- Sets the running gap in a slurry pump, and lets a farm workshop restore it as the pump wears.
- It lies between the casing's floor, 20 mm thick with a 470 mm opening, and a suction cover 560 mm across.
- The cover carries a 20 mm thick wear plate, 467 mm across, that stands up into the opening. The impeller's vanes end level with the floor's upper face.
- Gap wanted between vanes and wear plate: 2 mm.
- Four M12 bolts on a 516 mm circle clamp the stack from below.
- Slurry at up to 3 bar inside, slurry outside. A slight leak does no harm.
- 40 a year, plus spares.

Floor and wear plate are equally thick, so whatever lies under the floor becomes the running gap. A 2 mm shim gives the 2 mm wanted. As vanes and plate wear, a thinner one lifts the cover and closes the gap again, up to 2 mm in all with none fitted.

The thickness must stay true and the ring must come loose after years in slurry. Rust would spoil both, so it is stainless 304, left bare because paint would add to the gap. Laser cutting from 2 mm sheet needs no tool, and other thicknesses use the same outline.

The ring is 560 mm outside and 470 mm inside, which supports the cover all round and lets the wear plate through. Four 13.5 mm holes locate it on the bolts.

The part in FreeCAD (millimetres):

```python
"""Suction shim."""

import math
import FreeCAD as App
import Part
from FreeCAD import Vector


def sin(angle):
    return math.sin(math.radians(angle))


def cos(angle):
    return math.cos(math.radians(angle))


HEX = {
    6: (10, 4, 5.2, 7, 1, 6.6),
    8: (13, 5.3, 6.8, 9.2, 1.25, 9),
    10: (16, 6.4, 8.4, 11.4, 1.5, 11),
    12: (18, 7.5, 10.8, 14.4, 1.75, 13.5),
    16: (24, 10, 14.8, 19.6, 2, 17.5),
    20: (30, 12.5, 18, 24, 2.5, 22),
}
CLEAR = {d: sizes[5] for d, sizes in HEX.items()}
FLOOR_HOLE = 470
COVER_SHIM = 2
SUCTION_CIRCLE = 516


def ring(d, count, start=0):
    return [(d / 2 * cos(start + 360 * k / count), d / 2 * sin(start + 360 * k / count)) for k in range(count)]


def bores(d, centres):
    return [(u, v, d) for u, v in centres]


def plate(t, shape, holes=()):
    """A cut plate, drawn on XZ and t thick about it. holes: (u, v, diameter)."""
    part = Part.makeCylinder(shape / 2, t, Vector(0, -t / 2, 0), Vector(0, 1, 0))
    return part.cut([Part.makeCylinder(d / 2, 2 * t, Vector(u, -t, v), Vector(0, 1, 0)) for u, v, d in holes])


SUCTION_HOLES = ring(SUCTION_CIRCLE, 4, 45)
t = COVER_SHIM
opening = FLOOR_HOLE

result = plate(t, SUCTION_CIRCLE + 44, [(0, 0, opening)] + bores(CLEAR[12], SUCTION_HOLES))
Part.show(result)
```
